One side of a see-through electronics box has to stand between floor and lid, hold the end walls, and let the box be opened again with a screwdriver. Floor and lid are 3 mm thick and 55 mm apart. Measured from the middle of the wall's lower edge, both have notches 14.3 mm long, open to the outside, centred 25.5 mm to each side. An M3 x 10 screw comes through each plate, midway between its notches, and meets a standard M3 nut, 5.5 mm across flats and 2.4 mm high, which must stay put when the screw is out. The end walls are 3 mm thick, centred 44.8 mm to each side, and have tabs 15 mm high centred 18.5 mm up. Floor and lid are 96 mm long. Screws are tightened to 0.1 N m. The box is for indoor use, 500 a year.

A flat wall that holds its own nuts needs only one cut piece: clear 3 mm acrylic from the laser. It is 96 x 55 mm, with two 14 mm tabs on each long edge and two slots for the end walls' tabs, all with 0.3 mm of play.

At the middle of each edge is a T-slot. The screw passes the 3 mm plate and reaches 7 mm into the wall, so its slot is 9 mm deep. The nut lies 3.3 mm from the edge in a cross slot 5.8 x 2.7 mm. Two round nibs, each 0.04 mm tight on a 5.5 mm nut, are there to pinch it. They stand 5.42 mm apart, though, and a standard M3 nut may be as small as 5.32 mm across flats: with the nibs alone it would lie 0.1 mm loose and could drop out when the box is opened. Each nut is therefore also set in its slot with a drop of epoxy on its flats, kept off the thread, while a screw holds it against the shoulders. The screw stays in until the epoxy is hard; from then on the nut stays put, whatever its size.

The nut bears on two shoulders of 1.1 x 3 mm, but its bearing face is round and may be only 4.6 mm across, so it covers as little as 2.8 mm² of them. At 0.1 N m the screw pulls with about 0.1 / (0.2 x 0.003) = 167 N, or 60 MPa on 2.8 mm², over half of the 110 MPa or so that acrylic bears in compression. That is why the torque must stay low.

The part in CadQuery (millimetres):

```python
"""Long wall. x = y = 0 is the middle of the wall; its lower edge, from which the brief measures, is at y = -27.5."""

import cadquery as cq

SIDES = (-1, 1)
SHEET = 3  # every acrylic piece
PLAY = 0.3  # of whatever goes into a laser-cut slot or hole
BOX_L = 96
WALL_H = 55
END_X = 44.8
TAB_L = 14
TAB_AT = 25.5
SIDE_TAB_H, SIDE_TAB_Z = 15, 18.5
SCREW_D = 3
SCREW_HOLE = SCREW_D + PLAY
NUT_AF, NUT_H, NUT_DEEP, T_SLOT_DEEP = 5.5, 2.4, 3.3, 9  # ISO 4032 M3 in a T-slot
NIB_R, NIB_GRIP = 0.8, 0.04  # two nibs pinch a nut of full size; epoxy keeps the smaller ones in

NUT_PITCH = WALL_H - 2 * NUT_DEEP - NUT_H - PLAY

tabs = (
    cq.Workplane("XY")
    .rarray(2 * TAB_AT, 1, 2, 1)
    .rect(TAB_L, WALL_H + 2 * SHEET)
    .extrude(SHEET)
)
nuts = (
    cq.Workplane("XY")
    .rarray(1, NUT_PITCH, 1, 2)
    .rect(NUT_AF + PLAY, NUT_H + PLAY)
    .extrude(SHEET)
    .edges("|Z")
    .fillet(0.2)
)
nibs = (
    cq.Workplane("XY")
    .rarray(NUT_AF + 2 * (NIB_R - NIB_GRIP), NUT_PITCH, 2, 2)
    .circle(NIB_R)
    .extrude(SHEET)
)

wall = (
    cq.Workplane("XY")
    .rect(BOX_L, WALL_H)
    .extrude(SHEET)
    .union(tabs)
    .pushPoints([(side * END_X, SIDE_TAB_Z - WALL_H / 2) for side in SIDES])
    .rect(SHEET + PLAY, SIDE_TAB_H + PLAY)
    .cutThruAll()
    .rarray(1, WALL_H, 1, 2)  # T-slots for the screws and their nuts
    .rect(SCREW_HOLE, 2 * T_SLOT_DEEP)
    .cutThruAll()
    .cut(nuts)
    .union(nibs)
)

result = wall
```
